A toy launcher needs a sliding part that a turning drum draws back 15 mm and drops, so that a spring drives it against the tail of a 1.1 g dart. Along its axis, from the rear face of a 2.6 mm bulkhead with a 3.8 mm hole: at rest its nose is 18.6 mm ahead, the dart's tail 7.6 mm ahead, the seat of the spring (4.6 mm inside, 5.6 outside, 2.4 to 5.2 N) 34.4 mm behind, and a switch plunger, to be pressed 1.8 mm at full draw, 50.6 mm behind. The drum's ramps pass 3.8 to 6 mm above the axis and start level with the resting nose, under a guide slot that ends 8.3 mm up and runs back through the bulkhead, open to its hole, to 0.7 mm behind. The slot is 2.6 mm wide, but 3.1 mm from its front to 4.1 mm ahead, so that what falls can swing aside from the ramps' ends; the slides are greased, and 100,000 a year are needed.

What the spring gives is shared between dart and striker by mass, so the striker must be light. In acetal it weighs about 0.9 g, less than the dart. The same shape in steel would weigh 5 g and keep most of the energy. Acetal also slides well on the ramps and is moulded in one piece, parted along its length.

The rod is 3.6 mm across, free in the 3.8 mm hole and inside the spring. It is 56 mm long, so at full draw its tail presses the switch by 1.8 mm.

A 5.6 mm collar just behind the bulkhead seats the spring and stops the stroke.

At the nose a lug 2.2 mm thick and 3.8 mm long reaches 8.1 mm up, past the ramps and into the slot, which keeps the rod from turning. Its front is level with the nose, where the ramps begin. With 5.2 N at the ramp's outer edge, its root sees about 6 MPa. Its front and back are rounded.

The model, in FreeCAD:

```python
"""Striker. Drawn at rest along X, which points to the rear, with its lug toward +Y, which is up; the bulkhead's rear face is at x = 131.6."""

import FreeCAD as App
import Part
from FreeCAD import Vector

BARREL_R = 12
DRUM_X = 110
DRUM_R = 18
BULKHEAD = (129, 131.6)
STRIKER_D = 3.6
STRIKER_END = 169

RAMP_FOOT = DRUM_X + 3

along = lambda x0, x1, d: Part.makeCylinder(d / 2, x1 - x0, Vector(x0, 0, 0), Vector(1, 0, 0))
nose, x = RAMP_FOOT, RAMP_FOOT + 1.1
striker = along(nose, STRIKER_END, STRIKER_D).fuse(along(BULKHEAD[1] + 0.05, BULKHEAD[1] + 1.6, 5.6))

r = 1.1
a, b = Vector(x, 0, -r), Vector(x + 1.6, 0, -r)
c, d = Vector(x + 1.6, 0, r), Vector(x, 0, r)
rim = Part.Wire([
    Part.LineSegment(a, b).toShape(),
    Part.Arc(b, Vector(x + 1.6 + r, 0, 0), c).toShape(),
    Part.LineSegment(c, d).toShape(),
    Part.Arc(d, Vector(x - r, 0, 0), a).toShape(),
])
lug = Part.Face(rim).extrude(Vector(0, DRUM_R - BARREL_R + 2.1, 0))

result = striker.fuse(lug).removeSplitter()
Part.show(result)
```
